This part closes the front of a small stepper motor, carries its front bearing and bolts to the machine. Lengths run back from the mounting face.

- Machine side: 42 mm square, pilot 22 x 2 mm, four M3 threads on a 31 mm square, at least 4.5 mm free for screws.
- Stator: starts at 10 mm, 42 mm square, bore 26.12 mm. Four M3 tie screws come through it on the same 31 mm square and end at 5.4 mm.
- Bearing: 16 x 5 mm, from 4.5 to 9.5 mm, free to slide in. Only its outer ring may be touched.
- Coil ends: stand 5.6 mm out of the stator, from 14.4 mm radius to an octagon 37.6 mm across flats.
- A 5 mm shaft passes through at up to 3,000 rpm.
- Loads: 50 N radial and 46 N forward on the bearing.
- The rotor's air gap is 0.06 mm. Its front end lies at 12 mm, inside the stator's bore.
- 30,000 a year.

The 0.06 mm air gap governs this part. A 26.1 mm spigot centres it in the stator and a 16.01 mm pocket holds the bearing. Both are turned in one chucking, so clearance can shift the rotor by only 0.015 mm.

At 30,000 a year a die-casting in A380 pays. It carries 0.4 mm of stock on the turned faces, but only 0.2 mm a side at the mouth of the bearing pocket. Draft is 1° outside, 2 to 3° in the cup and the pocket, and 1.6° in the shaft's hole.

The shape is a cup round a hub. The cup is 7 mm deep, which leaves 1.4 mm over the coil ends, and its floor is 3 mm. The hub's shoulder lies 0.15 mm below the rim, so the cap bears on the stator only at its outer rim. A 13 mm relief in the pocket's floor keeps the inner ring free.

Each M3 thread runs through the full 10 mm. The tie screw uses 4.6 mm from behind and leaves 5.4 mm for the mounting screw, so four holes do both jobs.

CAD program (CadQuery, mm):

```python
"""Front cap. NEMA 17 face. Each M3 hole takes a tie screw from behind and a mounting screw from the front."""

from math import cos, pi, radians, sin, tan
import cadquery as cq

FRAME = 42
HALF = FRAME / 2
FRONT_CAP_L = 10
BOLT_SQUARE, BOLT_D = 31, 3
PILOT_D, PILOT_H = 22, 2
SHOE_BACK = 14.4
YOKE_IN = 19
LINER_T = 0.92
LINER_PLAY = 0.05
COIL_OUT = YOKE_IN - LINER_T - LINER_PLAY
BEARING_W = 5
FRONT_BEARING = -9.5
STOCK, OUTSIDE_DRAFT, INSIDE_DRAFT = 0.4, 1, 3
CAP_CORNER, CAP_EDGE_R, COIL_ROOM, CAP_FLOOR, CAP_FILLET = 4, 1.2, 19.2, 3, 1
SPIGOT_D, SPIGOT_H, SPIGOT_RELIEF, HUB_D = 26.1, 1, 0.15, 26.8
POCKET_D = 16.01
LEAD_IN = 0.3
RELIEF_D = 13
RELIEF_DEPTH = 0.5
FRONT_POCKET = -FRONT_BEARING - BEARING_W
FRONT_HOLE = 7
PILOT_RECESS_D = 16
PILOT_RECESS = 1.5


def polar(radius, angle):
    return radius * cos(radians(angle)), radius * sin(radians(angle))


def cut_square(half, corner):
    """A square about the axis with its corners cut."""
    right = [(half - corner, -half), (half, corner - half), (half, half - corner), (half - corner, half)]
    return right + [(-x, y) for x, y in right[::-1]]


def outline(points, radius):
    """A face inside these corners, which are rounded."""
    return cq.Sketch().polygon([*points, points[0]]).vertices().fillet(radius)


def octagon(apothem):
    return [polar(apothem / cos(pi / 8), 22.5 + 45 * k) for k in range(8)]


def slope(length, angle):
    return length * tan(radians(angle))


def turned(points):
    """A solid of revolution about Z from (radius, height) points."""
    return cq.Workplane("XZ").polyline(points).close().revolve(360, (0, 0), (0, 1))


def cone(z, bottom_r, top_r, height):
    return turned([(0, z), (bottom_r, z), (top_r, z + height), (0, z + height)])


def cap_casting(length, pilot_d, pilot_h, pocket, hole):
    """A cup for the coil ends round a hub for the bearing, with stock on all that is turned."""
    rim, hub_top = length + STOCK, length + SPIGOT_H + STOCK
    hub_foot = HUB_D / 2 + slope(hub_top - CAP_FLOOR, 2)
    hub = cone(CAP_FLOOR, hub_foot, HUB_D / 2, hub_top - CAP_FLOOR)
    room = (
        cq.Workplane("XY", origin=(0, 0, rim))
        .placeSketch(outline(octagon(COIL_ROOM), 1.5))
        .extrude(CAP_FLOOR - rim, taper=INSIDE_DRAFT)
        .cut(hub)
        .faces("<Z").edges().fillet(CAP_FILLET)
    )
    return (
        cq.Workplane("XY", origin=(0, 0, rim))
        .placeSketch(outline(cut_square(HALF, CAP_CORNER), 2))
        .extrude(-rim - STOCK, taper=OUTSIDE_DRAFT)
        .faces("<Z").edges().fillet(CAP_EDGE_R)
        .union(hub)
        .cut(room)
        .union(cone(-STOCK - pilot_h, pilot_d / 2 + STOCK, pilot_d / 2 + STOCK + 0.1, pilot_h))
        .cut(cone(-pilot_h - STOCK, hole / 2, hole / 2 + 0.2, pocket + pilot_h + 2 * STOCK))
    )


def turned_away(length, pilot_d, pilot_h, pocket):
    """What the lathe takes off a cap: face and pilot; rim, spigot and bearing pocket."""
    far, top, pilot, spigot, bore = FRAME, length + SPIGOT_H, pilot_d / 2, SPIGOT_D / 2, POCKET_D / 2
    face_side = [(0, -pilot_h), (pilot - LEAD_IN, -pilot_h), (pilot, LEAD_IN - pilot_h), (pilot, 0), (far, 0), (far, -5), (0, -5)]
    stator_side = [(0, pocket), (bore, pocket), (bore, top - LEAD_IN), (bore + LEAD_IN, top), (spigot - LEAD_IN, top), (spigot, top - LEAD_IN),
                   (spigot, length - SPIGOT_RELIEF), (SHOE_BACK, length - SPIGOT_RELIEF), (COIL_OUT, length), (far, length), (far, top + 5), (0, top + 5)]
    return turned(face_side), turned(stator_side)


def front_cap_casting():
    return (
        cap_casting(FRONT_CAP_L, PILOT_D, PILOT_H, FRONT_POCKET, FRONT_HOLE)
        # only the outer ring bears on the pocket's floor
        .cut(cone(FRONT_POCKET - RELIEF_DEPTH, RELIEF_D / 2 - 0.2, RELIEF_D / 2, RELIEF_DEPTH + STOCK))
        .cut(cone(-PILOT_H - STOCK, PILOT_RECESS_D / 2, PILOT_RECESS_D / 2 - 0.3, PILOT_RECESS + STOCK))
    )


face_chips, stator_chips = turned_away(FRONT_CAP_L, PILOT_D, PILOT_H, FRONT_POCKET)
bolts = cq.Workplane("XY").rarray(BOLT_SQUARE, BOLT_SQUARE, 2, 2).circle(BOLT_D / 2).extrude(FRONT_CAP_L)

result = front_cap_casting().cut(face_chips).cut(stator_chips).cut(bolts)
```
